- Purpose: fixed housing of a painting robot's hollow wrist; it encloses the ring gears in grease and carries the roll joint.
- Datum: z on the roll axis, from the wrist's centre toward the elbow.
- Forearm flange: z = 207, 236 across, 0.5 gasket; on a 216 circle nine M6 at ±45°, ±56°, ±90°, ±135° and 180°, and two 6 mm pins at ±112°.
- Roll bearing: 130 x 146 x 8 at z = 71 to 79, its outer race set in retaining compound. A ring, screwed on with eight M5 on 163, clamps its outer race.
- Three pinion shafts, 85.5 from the axis at 0° and ±25°: needle bearings 12 x 18 x 12 at z = 129 to 141, pinions 30 across behind them.
- Ring gears: 147 across, z = 145 to 203.
- Each needle bearing takes up to about 2.3 kN; roll torque peaks at 200 N m.
- Overspray is wiped off with solvent.
- Make 400 a year.

Both end faces are round and the gears fill the middle, so a hollow cone fits with little waste. It widens from about 185 to 235 mm and is sand-cast in A356 with its narrow end up. The core leaves through the wide end.

The inside widens from 86 to 100 mm radius and clears the ring gears. A cast segment, 38° to each side of the middle shaft, stays solid and holds the three needle bearings; their pinions begin 3, 25 and 47 mm behind them. The segment's walls stand 55 mm along the core's draw, and without draft they would tear the sand as the core leaves its box. They have 1.5°, which adds 1.5 mm at their foot. Pockets of 33 mm give the pinions room.

The roll bearing slides into a 146 H7 seat against a shoulder. The nose face lies 0.2 mm behind the bearing's face, so the ring's screws bear on the outer race and not on the casting. The retaining compound round the race closes the seat to grease and solvent, but not the dry joint between the race's face and the ring. The 0.2 mm gap outside the race must therefore be filled with flange sealant as the ring goes on. The rear face lies at z = 206.5 and leaves room for the gasket. Two M12 x 1.5 ports on opposite sides let grease in and out. The bare cone falls away by 0.3 mm under a plug's 17 mm collar, so its sealing ring couldn't close there. Each port therefore has a spot face 18 mm across and 1 mm deep, which comes out flat even where the cast skin lies 0.5 mm low.

The model, in CadQuery:

```python
"""Wrist housing."""

import math
import cadquery as cq

PITCH = {3: 0.5, 4: 0.7, 5: 0.8, 6: 1, 8: 1.25, 10: 1.5, 12: 1.75, 16: 2, 20: 2.5}  # ISO 261
PLAY = 0.04
TIGHT = 0.02
FLAT_SEAL = 0.5
DRAFT = 1.5

NOSE, FRONT, BACK, FLANGE = 62, 71, 207, 12
SMALL, LARGE = 91, 120
SCREWS = (8, 216, 6)
NOSE_SCREWS = (8, 163, 5)
PLUGS = ((135, -45), (135, 135))
DOWELS = 112
EXTRA_SCREWS = 56

MODULE, RING, PINION = 1.5, 96, 18
SPREAD = 25
FIRST = 141
ROLLER4 = (130, 146, 8)
NIP = 0.2  # the clamping ring stands this far off the nose face, so that its screws bear on the bearing's outer race
NEEDLES = (12, 18, 12)
POINT = 140


def polar(radius, degrees):
    return radius * math.cos(math.radians(degrees)), radius * math.sin(math.radians(degrees))


def turned(profile):
    return cq.Workplane("XZ").polyline(profile).close().revolve(360, (0, 0, 0), (0, 1, 0))


def drill_tip(radius):
    return radius / math.tan(math.radians(POINT / 2))


def thread(m, depth, pitch=0, above=0):
    """A threaded hole down from the origin, with its tap hole."""
    pitch = pitch or PITCH[m]
    r, core = m / 2, m / 2 - pitch / 2
    end = -depth - 2 * pitch
    return turned([(0, above), (r, above), (r, -depth), (core, -depth), (core, end), (0, end - drill_tip(core))])


def reamed(d, depth):
    r, end = d / 2, -depth - 1
    return turned([(0, 0), (r, 0), (r, end), (0, end - drill_tip(r))])


def placed(tool, points):
    """The tool at each point of a workplane."""
    return points.eachpoint(lambda at: tool.val().moved(at), True)


SHAFT_RADIUS = MODULE * (RING + PINION) / 2
SHAFT_ANGLES = (SPREAD, 0, -SPREAD)  # of axes 4, 5 and 6
SHAFTS = [polar(SHAFT_RADIUS, a) for a in SHAFT_ANGLES]
FLANGE_BACK = BACK + FLANGE
WRIST_SCREWS = [polar(SCREWS[1] / 2, 360 * k / SCREWS[0]) for k in range(1, SCREWS[0])] + [
    polar(SCREWS[1] / 2, s * EXTRA_SCREWS) for s in (-1, 1)
]
WRIST_DOWELS = [polar(SCREWS[1] / 2, s * DOWELS) for s in (-1, 1)]


def cone_radius(z):
    return SMALL + (LARGE - SMALL) * (z - NOSE) / (FLANGE_BACK - NOSE)


CONE_PLUGS = [
    cq.Location((0, 0, 0), (0, 0, 1), a) * cq.Location((cone_radius(z), 0, z), (0, 1, 0), 100) for z, a in PLUGS
]  # the second, on the far side
CONE_FACE, CONE_NOSE_FACE = BACK - FLAT_SEAL, FRONT + NIP
PLUG_FACE = (18, 1)  # diameter and depth of the spot face under a plug's 17 mm collar

cone_outside = turned([
    (0, CONE_NOSE_FACE),
    (cone_radius(CONE_NOSE_FACE), CONE_NOSE_FACE),
    (cone_radius(CONE_FACE), CONE_FACE),
    (0, CONE_FACE),
])

floor = FRONT + 17
# the segment's foot; the draft brings its top to 38 degrees and a radius of 71
segment = (
    cq.Workplane("XY", origin=(0, 0, floor - 1))
    .moveTo(*polar(69.5, -39))
    .lineTo(*polar(160, -39))
    .lineTo(*polar(160, 39))
    .lineTo(*polar(69.5, 39))
    .threePointArc((69.5, 0), polar(69.5, -39))
    .close()
    .extrude(FIRST + 3 - floor, taper=DRAFT)
)
cone_room = (
    turned([(0, floor), (86, floor), (98, 160), (100, BACK + 10), (0, BACK + 10)])
    .faces("<Z")
    .edges()
    .fillet(6)
    .cut(segment)
)

housing = cone_outside.cut(cone_room)

# pinion pockets
tips = cq.Workplane("XY", origin=(0, 0, FIRST)).pushPoints(SHAFTS)
housing = housing.cut(tips.circle(33 / 2).extrude(CONE_FACE - FIRST))

# tip bearing seats
tips = cq.Workplane("XY", origin=(0, 0, FIRST)).pushPoints(SHAFTS)
housing = housing.cut(placed(reamed(NEEDLES[1] - TIGHT, NEEDLES[2] + 1), tips))  # 18 R7, for a drawn cup in aluminium

# forearm threads and dowel holes
back_face = cq.Workplane("XY", origin=(0, 0, CONE_FACE))
housing = housing.cut(placed(thread(6, 15), back_face.pushPoints(WRIST_SCREWS)))
housing = housing.cut(placed(reamed(6, 11), back_face.pushPoints(WRIST_DOWELS)))

# bearing seat, an H7 bore with a lead-in, and bearing shoulder
seat, shoulder, lead = (ROLLER4[1] + PLAY / 2) / 2, (ROLLER4[1] - 5) / 2, 0.5
seat_end = FRONT + ROLLER4[2]
housing = housing.cut(turned([
    (0, CONE_NOSE_FACE),
    (seat + lead, CONE_NOSE_FACE),
    (seat, CONE_NOSE_FACE + lead),
    (seat, seat_end),
    (shoulder, seat_end),
    (shoulder, seat_end + 11),
    (0, seat_end + 11),
]))

# nose threads
nose_face = cq.Workplane(cq.Plane((0, 0, CONE_NOSE_FACE), (1, 0, 0), (0, 0, -1)))
nose_points = [polar(NOSE_SCREWS[1] / 2, (k + 0.5) * 360 / NOSE_SCREWS[0]) for k in range(NOSE_SCREWS[0])]
housing = housing.cut(placed(thread(5, 12.5), nose_face.pushPoints(nose_points)))

# grease inlet and grease outlet
plug_thread = thread(12, 18, 1.5, above=1)
for at in CONE_PLUGS:
    spot_face = cq.Workplane(cq.Plane(at)).circle(PLUG_FACE[0] / 2).extrude(PLUG_FACE[1], both=True)
    plug_hole = plug_thread.val().moved(at * cq.Location((0, 0, -PLUG_FACE[1])))
    housing = housing.cut(spot_face).cut(cq.Workplane(obj=plug_hole))

result = housing
```
